The rearmost roller of a tracked carrier hangs on a 29.98 mm pin between two 6 mm side plates, and the outer plate needs reinforcing round that pin. When the machine crests an edge, the roller takes 20 kN, half of it on this side.

Take the pin's centre as datum, x forwards and z up. The side plate has a 47 mm radius round the pin. Its rear edge passes (-45, -4), (-50, 34) and (45, 117). A fork pocket's side wall stands at x = 85, from z = 56 to 136, and sticks out 8 mm from the plate. The pin ends 5 mm outside the plate, its last 2 mm chamfered, and must not touch the 50 mm washer that is drawn against your part. Washer and bolt head add 16 mm, and nothing may stand more than 25 mm outside the plate. We need 240 a year, for wet and muddy work.

The part has to thicken the pin's seat and spread the roller's load over the side plate. I cut it by laser from 8 mm S355 and weld it on. Eight millimetres lies flush with the pocket's end, leaves 3 mm between pin and washer, and brings the bolt head to 24 of the 25 mm allowed. With the 6 mm plate behind it, the pin bears on 9 mm up to its chamfer: 10,000 / (30 x 9) = 37 MPa.

Round the pin the outline repeats the plate's 47 mm radius, which leaves 32 mm of steel about the hole and a full seat for the washer. From there it widens forwards to a straight edge at x = 85, which follows the pocket's side over its full 80 mm height. The sloping rear edge follows the side plate's own.

The 30.25 mm hole is drilled after welding, in line with the opposite plate, so that weld distortion doesn't tilt the pin.

The part in FreeCAD (millimetres):

```python
"""Rear doubler.

Here x points forwards, y up and z through the thickness; the pin's centre lies at x = -630, y = 112.
"""

import FreeCAD as App
import Part
from FreeCAD import Vector

TRACK_T = 50
ROLLER_D = 124
ROLLER_Z = TRACK_T + ROLLER_D / 2
ROLLER_FIRST = -630
AXLE_HOLE = 30.25
FRAME_BOTTOM = 108
LOBE_R = 47
DOUBLER_T = 8
POCKET_XS = (-455, 170)
POCKET_Z = 208
POCKET_W = 180
POCKET_H = 80


def outline(points):
    corners = [Vector(x, y, 0) for x, y in points]
    return Part.Face(Part.makePolygon(corners + corners[:1]))


def drilled(shape, diameter, places):
    """Cuts holes right through along z."""
    return shape.cut([Part.makeCylinder(diameter / 2, 2000, Vector(x, y, -1000)) for x, y in places])


HEEL = [(ROLLER_FIRST, FRAME_BOTTOM), (ROLLER_FIRST - 45, FRAME_BOTTOM), (ROLLER_FIRST - 50, 146)]


def doubler(face, x):
    plate = face.extrude(Vector(0, 0, DOUBLER_T))
    centre = Vector(x, ROLLER_Z, 0)
    lobe = Part.makeCylinder(LOBE_R, DOUBLER_T, centre)
    # Turn the seam into the plate, clear of the lobe's free edge
    lobe.rotate(centre, Vector(0, 0, 1), 90)
    plate = plate.fuse(lobe).removeSplitter()
    return drilled(plate, AXLE_HOLE, [(x, ROLLER_Z)])


edge, top = POCKET_XS[0] - POCKET_W / 2, POCKET_Z + POCKET_H / 2

result = doubler(outline([*reversed(HEEL), (edge - 30, FRAME_BOTTOM + 8), (edge, FRAME_BOTTOM + 24), (edge, top), (edge - 18, top)]), ROLLER_FIRST)
Part.show(result)
```
